- One of two rings on a telescope's rear tube that carry a small finder above it.
- Datum: the tube's axis. The tube is 25 mm outside.
- A post to the finder stands on the ring, its foot 15.5 mm from the axis. The post is 7 mm across, with a peg 3.9 mm across and 2.5 mm long.
- An M3 thumbscrew points at the axis, 75 degrees round from the post. Its cone seats in a dimple in the tube and so places the ring.
- The rings' centres are 48 mm apart. Between them turns a focusing sleeve 41.8 mm long and 30 mm across at its ends, which pushes on their faces with about 5 N.
- The ring must slide on from the tube's end without scratching it.
- 1,000 a year; dry rooms.

The sleeve decides the width. Two rings 6 mm wide on 48 mm centres leave 42 mm between their faces, so a 41.8 mm sleeve turns freely with only 0.2 mm of end play. At 6.2 mm wide it would bind.

The post's foot sets the outside at 31 mm, which also covers the sleeve's 30 mm end, so the thrust lands on a full face. The bore is 25.1 mm, an easy slide over the tube.

That leaves a wall of 2.95 mm. It gives the M3 thumbscrew nearly six turns of thread, enough for finger force, and takes the post's whole peg in a 4 mm hole with room for solder.

I turn the ring from C360 bar and drill both holes in a jig, because the 75 degrees between them decide whether the finder stands upright. Outer edges are eased by 0.3 mm before polishing. Sharp edges in the bore would scratch the tube as the ring slides on, so the bore has a 0.2 mm chamfer at both ends. For the same reason I deburr the two holes where they break into it, the M3 one after tapping.

CAD program (CadQuery, mm):

```python
"""Lower ring."""

import cadquery as cq

PLAY = 0.1
EASE = 0.3
BORE_EASE = 0.2  # keeps the bore's ends from scratching the tube
SMALL_D = 25
RING_D = 31
RING_W = 6
RING_SCREW = 3
RING_SCREW_ANGLE = 75
STANDOFF_PEG = 4


def cross_hole(d, turn=0):
    """A hole along y, turned about z."""
    return (
        cq.Workplane("XZ")
        .circle(d / 2)
        .extrude(-50)
        .rotate((0, 0, 0), (0, 0, 1), turn)
    )


ring = (
    cq.Workplane("XY")
    .circle(RING_D / 2)
    .extrude(RING_W / 2, both=True)
    .edges("%CIRCLE")
    .chamfer(EASE)
    .faces(">Z")
    .workplane()
    .hole(SMALL_D + PLAY)
    .edges(cq.selectors.RadiusNthSelector(0))  # both ends of the bore
    .chamfer(BORE_EASE)
)

# Both holes are deburred where they break into the bore
result = (
    ring
    .cut(cross_hole(STANDOFF_PEG, turn=-RING_SCREW_ANGLE))
    .cut(cross_hole(RING_SCREW))
)
```
